The free end of an actuator's lead screw must be steadied inside its hollow rod, which has a 16 mm bore and slides past over 300 mm while the screw turns at up to 900 rpm. The guide sits on the screw's tip, an 8 mm seat 6.8 mm long behind which the thread's end forms a shoulder, and is clamped by an M4 screw with a 12 mm washer; air must pass it freely. If the drive overruns, the nut's end, a ring 12.7 to 15.6 mm across, strikes its rear face with up to 450 N. Quantity: 20,000 a year.

It turns and slides against anodised aluminium at once, so I mould it in acetal, which runs there with little wear. At 15.7 mm it has 0.15 mm of play a side in the bore, enough to steady the tip without binding if screw and rod are slightly out of line.

Two flats, 13.6 mm apart, leave gaps of up to 1.2 mm for the air and still cover the washer. The gate sits on one of them, so its scar cannot touch the rod.

The length is 7 mm, 0.2 mm more than the seat, so the washer presses on the guide and not on the screw. Even with the flats, the nut's ring meets about 54 mm² of the rear face, and 450 N makes 8 MPa, well within acetal's strength. The bore is 8.15 mm at its narrow end.

The model, in CadQuery:

```python
"""Tip guide. Steadies the screw's tip in the rod; its flats let the air pass."""

import math
import cadquery as cq

PLASTIC_DRAFT = 0.6
TIP_GUIDE_D, TIP_GUIDE_BORE, TIP_GUIDE_L, TIP_GUIDE_FLATS = 15.7, 8.15, 7, 13.6


def slope(angle):
    return math.tan(math.radians(angle))


outline = (
    cq.Sketch()
    .circle(TIP_GUIDE_D / 2)
    .rect(TIP_GUIDE_FLATS, 2 * TIP_GUIDE_D, mode="i")
    .vertices()
    .fillet(0.5)
    .reset()
)
bore = (
    cq.Workplane("XY")
    .circle(TIP_GUIDE_BORE / 2 + TIP_GUIDE_L * slope(PLASTIC_DRAFT))
    .extrude(TIP_GUIDE_L, taper=PLASTIC_DRAFT)
)
guide = (
    cq.Workplane("XY")
    .placeSketch(outline)
    .extrude(TIP_GUIDE_L, taper=PLASTIC_DRAFT)
    .cut(bore)
)

result = guide
```
